- Foot of a hand-turned spin fixture for a surface grinder. It sits on a magnetic chuck and is pushed against the chuck's fence.
- Datum: front face of the upright that stands on it; x runs backwards, y sideways from the spindle.
- Upright: foot 104 mm wide, x = 0 to 40, with M8 threads 16 mm deep at x = 10 and 30, y = ±38. Two 6 mm pins at x = 20, y = ±24 stand 8 mm out of it; the one at y = 24 is a diamond pin, with its play along y.
- The spindle's axis is 59 mm above the upright's foot and must be 75 mm above the chuck.
- Two M10 bolts at x = -14, y = ±44 may replace the magnet.
- Load: 100 N downwards at x = -97.
- Turning parts up to 42 mm ahead of the upright come down to 16.5 mm above the chuck; farther forward they nearly touch it.
- Coolant and grit; 1,000 a year.

The two heights fix the thickness: 75 - 59 = 16 mm. The plate is milled from O1 tool steel, hardened against grit and wear, and ground.

It runs from x = -37 to 41 and is 108 mm wide, so its ground edges stand 1 to 2 mm proud of the upright and meet the fence first. The load acts 60 mm ahead of the front edge and tips with 6 N m. The magnet needs only 6,000 / 39 = 154 N at the plate's middle to hold that.

The M8 screws come from below. Their heads sit in 15 mm counterbores 9 mm deep, which keeps them 1 mm inside the sole and leaves 7 mm of steel under them. The pin holes are 6.02 mm and 9 mm deep, blind, so the sole stays whole there. The bolts get 10.5 mm holes. The upper and upright edges are chamfered 1 mm.

CAD program (CadQuery, mm):

```python
"""Base. The origin is the middle of its underside, 2 mm behind the upright's front face."""

import cadquery as cq

EDGE = 0.5  # usual chamfer
SEAT_PLAY = 0.02
CLEAR = {3: 3.4, 4: 4.5, 5: 5.5, 6: 6.6, 8: 9}  # by thread size
COUNTERBORE = {3: 6, 5: 9.5, 6: 11, 8: 15}
BASE_L, BASE_W, BASE_T, BASE_EDGE = 78, 108, 16, 1
BASE_X = 2  # its middle, from the upright's front face
BOLT_D, BOLT_AT = 10.5, [(-16, y) for y in (-44, 44)]  # for M10 bolts
FOOT_M = 8
FOOT_SINK = 9
FOOT_SCREWS = [(x, y) for x in (10, 30) for y in (-38, 38)]  # from the upright's front face
FOOT_DOWELS = [(20, y) for y in (-24, 24)]
DOWEL_D = 6
DOWEL_HOLE = 9

base = (
    cq.Workplane("XY")
    .box(BASE_L, BASE_W, BASE_T, centered=(True, True, False))
    .edges("|Z")
    .chamfer(BASE_EDGE)
    .faces(">Z")
    .edges()
    .chamfer(BASE_EDGE)
)
base = (
    base.faces(">Z")
    .workplane(origin=(0, 0, BASE_T))
    .pushPoints(BOLT_AT)
    .cskHole(BOLT_D, BOLT_D + 2 * EDGE, 90)
)
base = (
    base.faces("<Z")
    .workplane(origin=(-BASE_X, 0, 0))
    .pushPoints(FOOT_SCREWS)
    .cboreHole(CLEAR[FOOT_M], COUNTERBORE[FOOT_M], FOOT_SINK)
)
base = (
    base.faces(">Z")
    .workplane(origin=(-BASE_X, 0, BASE_T))
    .pushPoints(FOOT_DOWELS)
    .hole(DOWEL_D + SEAT_PLAY, DOWEL_HOLE)
)

result = base
```
